- This is the pivot on which a camera crane's boom tilts. It is drawn out by hand each time the crane is taken down, and pushed in blind while the boom is held up.
- Fork: two cheeks, each 10 mm thick and 92 mm apart inside, with 20 mm holes in line. The far cheek also has a 4.2 mm hole 15 mm below the axis, to stop rotation.
- Between the cheeks: two bearing collars, 20.1 mm bore, together 91.6 mm long. The fork must be drawn up tight on them.
- Near side: an M12 star screw with a 30 mm stud and a 6 mm thick washer, 42 mm across, outside the cheek.
- Load: 1.4 kN in use. While the camera is changed, up to 6.6 kN, 32 mm from the fork's middle on the near side.
- Rain and mud; 60 a year.

The camera change decides the strength. The near cheek then takes about 5.3 kN, 19 mm from the load, where the shank is already hollow for its thread. It sees 5,300 × 19 / 680 = 150 MPa at most; the collars around it help. Stainless 303 carries that, resists rain and turns well.

The shank is 19.98 mm in diameter and 110 mm long. Through both cheeks it would need 112 mm, so it ends 2 mm inside the near one. The washer therefore presses on the cheek and closes the fork on the collars, and never stops on the axle.

A 40 mm head, 8 mm thick, bears on the far cheek. A 4 mm pin pressed into it, 15 mm off centre, keeps the axle from turning with the star screw. The tip tapers by 3 mm in diameter over 3 mm, so it finds each hole. The M12 thread is 27 mm deep.

The model, in CadQuery:

```python
"""Lift axle. z = 0 is the head's face on the far cheek; z runs toward the near side, and y up."""

import cadquery as cq

FORK_W = 92
CHEEK_T = 10
AXLE_D = 20
AXLE_HEAD = 8
AXLE_PIN = 15
AXLE_LEAD = 3
AXLE_SHORT = 2  # the axle ends inside the cheek, so that its washer clamps the collars however thin the plate is rolled
PITCH = {3: 0.5, 4: 0.7, 5: 0.8, 6: 1, 8: 1.25, 10: 1.5, 12: 1.75, 16: 2}
TAP_DRILL = {3: 2.5, 4: 3.3, 5: 4.2, 6: 5, 8: 6.8, 10: 8.5, 12: 10.2, 16: 14}
PRESS = 0.02


def tap(face, d, depth):
    """Blind threads; the tap drill goes three pitches deeper."""
    return face.cboreHole(TAP_DRILL[d], d, depth, depth + 3 * PITCH[d])


AXLE_L = FORK_W + 2 * CHEEK_T - AXLE_SHORT

d = AXLE_D - 0.02
part = (
    cq.Workplane("XZ")
    .moveTo(0, -AXLE_HEAD)
    .lineTo(40 / 2 - 1, -AXLE_HEAD)
    .lineTo(40 / 2, -AXLE_HEAD + 1)
    .lineTo(40 / 2, -0.5)
    .lineTo(40 / 2 - 0.5, 0)
    .lineTo(d / 2, 0)
    .lineTo(d / 2, AXLE_L - AXLE_LEAD)
    .lineTo((d - AXLE_LEAD) / 2, AXLE_L)
    .lineTo(0, AXLE_L)
    .close()
    .revolve(360, (0, 0, 0), (0, 1, 0))
)
part = tap(part.faces(">Z").workplane(origin=(0, 0, AXLE_L)), 12, 27)
part = part.faces("<Z").workplane(origin=(0, -AXLE_PIN, -AXLE_HEAD)).hole(4 - PRESS, AXLE_HEAD)

result = part
```
